This level deck ties a robot's chassis together and carries its laser scanner. Positions are (±x, y) in mm from the middle of the drive axle, y rearward. Six M6 posts, 16 mm thick, hold it from below at (128, −127), (128, 124) and (87, 60). Four more stand on it: at (68, 42) each presses down with 436 N, at (118, 140) each pulls up with 289 N. Suspension springs with M6 guides push up at (124.5, 48), 200 N each. M4 screws fix covers at (115, −181), (197, 35), (70, −80), (158, 15) and brackets at (108, 170), (124, 170), (66.1, −164.4), (47.2, −149.6). The scanner has four M3 screws, 44 mm apart, round its lead at (0, −146). Bushes need 30 mm holes at (55, 128) and 18 mm at (92, 138). The surrounding cover leaves 416 x 388 mm; sensors fill the front corners beyond (162, −127). 1,000 a year.

Ten posts, two springs and twenty small screws meet in one plane, so a flat plate with holes is enough. It is 4 mm S235, laser-cut, tapped in a jig and powder-coated.

The thickness follows from the posts. The front upper posts stand 26 mm from the nearest lower ones, so 436 N x 26 mm = 11.3 N m bends the plate between them. With 60 mm of width at work that is 71 MPa, against 235. The same 4 mm holds M4 and M3 threads directly, so covers, brackets and scanner need no nuts.

Posts and spring guides get 6.6 mm clearance holes. A 20 mm hole under the scanner passes its lead with the plug.

The outline follows the cover at about 3 mm, which leaves 411 x 382 mm. Both front corners are cut away from x = 159 and y = −124, clear of the sensors. A window of 96 x 90 mm lies ahead of the middle.

CAD program (FreeCAD, mm):

```python
"""Middle deck. Carries lidar and lower shell, and seats the springs"""

import math
import FreeCAD as App
import Part
from FreeCAD import Vector

SIDES = (1, -1)
WALL = 3  # of the covers
CLEAR = {3: 3.4, 4: 4.5, 5: 5.5, 6: 6.6}  # clearance holes, ISO 273


def both(*points):
    """Each point and its twin on the other side."""
    return [(side * x, y) for x, y in points for side in SIDES]


BODY_ROWS = [(74, 214, 201, 198), (119, 213, 200, 197), (164, 212, 199, 196), (209, 210, 196, 195), (254, 206, 188, 193), (299, 200, 174, 189), (343, 192, 156, 184)]
FRONT_R, REAR_R, SIDE_BULGE, END_BULGE = 66, 72, 10, 7
SHELL_SCREWS = both((115, -181), (197, 35))
POCKET_X = 179
POCKET_BACK = -159
FLOOR_SCREWS = both((70, -80), (158, 15))
REAR_LOW_X = 116
REAR_LOW_Y = 190
MID_Z, MID_T = 175, 4
MID_TOP = MID_Z + MID_T
CASTORS = both((148, -147), (148, 144))
CASTOR_HOLES = 40
CORNER_POSTS = [(x - math.copysign(CASTOR_HOLES / 2, x), y - math.copysign(CASTOR_HOLES / 2, y)) for x, y in CASTORS]  # on the inner castor bolts
TRAY_X = 87
TRAY_POSTS = both((TRAY_X, 60))
LOWER_POSTS = CORNER_POSTS + TRAY_POSTS
UPPER_POSTS = both((68, 42), (118, 140))
LOOM_HOLES, LOOM_D = both((55, 128)), 30  # power on the left, signals on the right
USB_HOLE = 20
HOSE_HOLE = 18
OUTLETS = both((92, 138))
ARM_X = 124.5
ARM_L = 90
SPRING_ARM = 138
SPRING_SEATS = both((ARM_X, SPRING_ARM - ARM_L))
LOOKOUT_AT = (48, -168)
LOOKOUT_TURN = 38
LOOKOUT_FOOT = (14, 12)
LIDAR_Y = -146
LIDAR_PITCH = 44


def row_at(rows, z):
    """The row at height z, on the straight line between its neighbours."""
    k = min(max(sum(row[0] <= z for row in rows) - 1, 0), len(rows) - 2)
    t = (z - rows[k][0]) / (rows[k + 1][0] - rows[k][0])
    return tuple(a + t * (b - a) for a, b in zip(rows[k], rows[k + 1]))


def rounding(a, a_r, b, b_r, r):
    """Start, middle and end of the arc of radius r that rounds the right-hand corner of two circles, from inside."""
    a_in, b_in = a_r - r, b_r - r
    line = b - a
    gap = line.Length
    along = (a_in**2 - b_in**2 + gap**2) / (2 * gap)
    off = math.sqrt(a_in**2 - along**2)
    u = line * (1 / gap)
    across = Vector(-u.y, u.x, 0)
    centre = max((a + u * along + across * (side * off) for side in SIDES), key=lambda p: p.x)
    to_a, to_b = (centre - a) * (1 / a_in), (centre - b) * (1 / b_in)
    middle = to_a + to_b
    return centre + to_a * r, centre + middle * (r / middle.Length), centre + to_b * r


def plan(z, half, front, rear, inset=0):
    """The base's outline at height z: a rounded square with bulged sides."""
    half, front, rear = half - inset, front - inset, rear - inset
    x, y0, y1 = half - SIDE_BULGE, END_BULGE - front, rear - END_BULGE
    y_mid = (y0 + y1) / 2
    end_r = (x**2 + END_BULGE**2) / (2 * END_BULGE)
    side_r = (((y1 - y0) / 2) ** 2 + SIDE_BULGE**2) / (2 * SIDE_BULGE)
    side_centre = Vector(half - side_r, y_mid, z)
    f1, f2, f3 = rounding(Vector(0, end_r - front, z), end_r, side_centre, side_r, FRONT_R - inset)
    r1, r2, r3 = rounding(Vector(0, rear - end_r, z), end_r, side_centre, side_r, REAR_R - inset)

    def twin(p):
        return Vector(-p.x, p.y, p.z)

    arcs = [
        (twin(f1), Vector(0, -front, z), f1),
        (f1, f2, f3),
        (f3, Vector(half, y_mid, z), r3),
        (r3, r2, r1),
        (r1, Vector(0, rear, z), twin(r1)),
        (twin(r1), twin(r2), twin(r3)),
        (twin(r3), Vector(-half, y_mid, z), twin(f3)),
        (twin(f3), twin(f2), twin(f1)),
    ]
    return Part.Face(Part.Wire([Part.Arc(*points).toShape() for points in arcs]))


def grid(centre, pitch):
    """The corners of a rectangle."""
    return [(centre[0] + a * pitch[0] / 2, centre[1] + b * pitch[1] / 2) for a in SIDES for b in SIDES]


LOOKOUT_PLACES = [App.Placement(Vector(side * LOOKOUT_AT[0], LOOKOUT_AT[1], 0), App.Rotation(Vector(0, 0, 1), -90 - side * LOOKOUT_TURN)) for side in SIDES]  # x is the way that each looks
LOOKOUT_HOLES = [(-LOOKOUT_FOOT[0], side * LOOKOUT_FOOT[1]) for side in SIDES]
LOOKOUT_SCREWS = [tuple(place.multVec(Vector(x, y, 0)))[:2] for place in LOOKOUT_PLACES for x, y in LOOKOUT_HOLES]
LIDAR_SCREWS = grid((0, LIDAR_Y), (LIDAR_PITCH, LIDAR_PITCH))
REAR_FOOT_Y, REAR_FOOT_PITCH = REAR_LOW_Y - 20, 16
REAR_FOOT_SCREWS = both(*((REAR_LOW_X + side * REAR_FOOT_PITCH / 2, REAR_FOOT_Y) for side in SIDES))


def drilled(holes):
    """Round holes by their diameter; one of a screw's own size is tapped."""
    return [Part.makeCylinder(d / 2, MID_T, Vector(x, y, 0)) for d, spots in holes for x, y in spots]


def rounded_block(centre, length, width, radius):
    """A block as thick as the deck, with rounded upright edges."""
    block = Part.makeBox(length, width, MID_T, Vector(centre[0] - length / 2, centre[1] - width / 2, 0))
    upright = [e for e in block.Edges if e.BoundBox.ZLength > MID_T / 2]
    return block.makeFillet(radius, upright)


deck = plan(0, *row_at(BODY_ROWS, MID_TOP)[1:], 2 * WALL).extrude(Vector(0, 0, MID_T))
cuts = [rounded_block(spot, 100, 100, 6) for spot in both((POCKET_X + 30, POCKET_BACK - 15))]  # the receivers hang here
cuts.append(rounded_block((0, -40), 96, 90, 12))
cuts += drilled([(CLEAR[6], LOWER_POSTS + UPPER_POSTS + SPRING_SEATS), (LOOM_D, LOOM_HOLES), (HOSE_HOLE, OUTLETS), (USB_HOLE, [(0, LIDAR_Y)]), (3, LIDAR_SCREWS), (4, SHELL_SCREWS + FLOOR_SCREWS + REAR_FOOT_SCREWS + LOOKOUT_SCREWS)])
deck = deck.cut(cuts)

result = deck
Part.show(result)
```
